Six short arms hold the two track frames of a robot to its hull, each bridging 53 mm between a flat 12 mm flange and the side of a 50 mm square beam with 8 mm corner radii, arm and beam both centred 115 mm above the ground. The worst wheel load is 2,400 N upward, 125 mm out from the flange's face, with 1,680 N pushing outward at ground level. At the tightest station an idler wheel comes within 23 mm ahead of the arm's centreline and a road wheel within 33 mm behind it; 720 arms are needed a year, for wet and muddy work.

The two loads add up at the flange: 2,400 x 125 + 1,680 x 115 = 493 N m. A square tube of 40 x 3 mm has a section modulus of about 4,800 mm³, so it sees some 103 MPa. In S355 that leaves a good reserve for knocks and for the weld at its root.

The idler wheel settles the size. A 40 mm tube keeps 3 mm clear of it, while a 50 mm tube would reach 25 mm ahead and foul it.

Two square saw cuts 53 mm apart are all the shaping it needs. The flange is flat, and where the beam's corners curve away they leave a gap of only 0.6 mm, which the weld fills. All six are cut alike, although only one station a side is tight.

CAD program (CadQuery, mm):

```python
"""Frame stub, the arm between flange and beam. It is drawn upright: z = 0 is the flange's face, and z runs outward along the arm's axis to the beam."""

import cadquery as cq

HULL_W = 470
TRACK_Y = 325
BEAM = 50
TUBE, TUBE_WALL, TUBE_R = 40, 3, 4.5  # side, wall and outer corner radius
FLANGE_T = 12
STUB_L = TRACK_Y - BEAM / 2 - HULL_W / 2 - FLANGE_T


def rounded_bar(size, radius, length):
    return (
        cq.Workplane("XY")
        .rect(size, size)
        .extrude(length)
        .edges("|Z")
        .fillet(radius)
    )


stub = rounded_bar(TUBE, TUBE_R, STUB_L).cut(
    rounded_bar(TUBE - 2 * TUBE_WALL, TUBE_R - TUBE_WALL, STUB_L)
)

result = stub
```
